A sprung jaw presses down on the upper edge of a phone with 4 to 14 N, and its hard plastic sole needs a lining that grips without marking the phone. The sole is flat and 6.4 mm wide, and runs back 11.5 mm from the centre of a round post, 5.6 mm across, at its front. This post stands 1.6 mm below the sole and must still act as a lip in front of the phone once the lining is on. Fifty a year, for indoor use.

The post's height decides the thickness. With 1 mm EPDM on the sole, 0.6 mm of lip is left in front of the phone; a 1.5 mm sheet would leave next to nothing.

The length follows from the post: from its rear face to the end of the sole there are 11.5 - 2.8 = 8.7 mm, and the pad uses all of it. It is 4.5 mm wide, almost 1 mm inside the sole on each side, so a pad glued slightly askew doesn't hang over the edge. The corners are rounded to 0.5 mm.

At 14 N the pressure is 14 / (8.7 x 4.5) = 0.36 MPa, which the rubber carries easily. It is laser cut from sheet and glued on. The 0.6 mm lip is small, and phones with well-rounded edges rely mostly on the rubber's grip.

The part in CadQuery (millimetres):

```python
"""Jaw pad. Runs back from the post along -x; origin on the post's axis, level with the pad's underside, which touches the phone."""

import cadquery as cq

WIRE_NOSE_X = 23.5
JAW_REAR_X = 12
JAW_POST_D = 5.6
JAW_PAD_W, JAW_PAD_T = 4.5, 1

pad_length = WIRE_NOSE_X - JAW_REAR_X - JAW_POST_D / 2

result = (
    cq.Workplane("XY")
    .center(-JAW_POST_D / 2 - pad_length / 2, 0)
    .rect(pad_length, JAW_PAD_W)
    .extrude(JAW_PAD_T)
    .edges("|Z")
    .fillet(0.5)
)
```
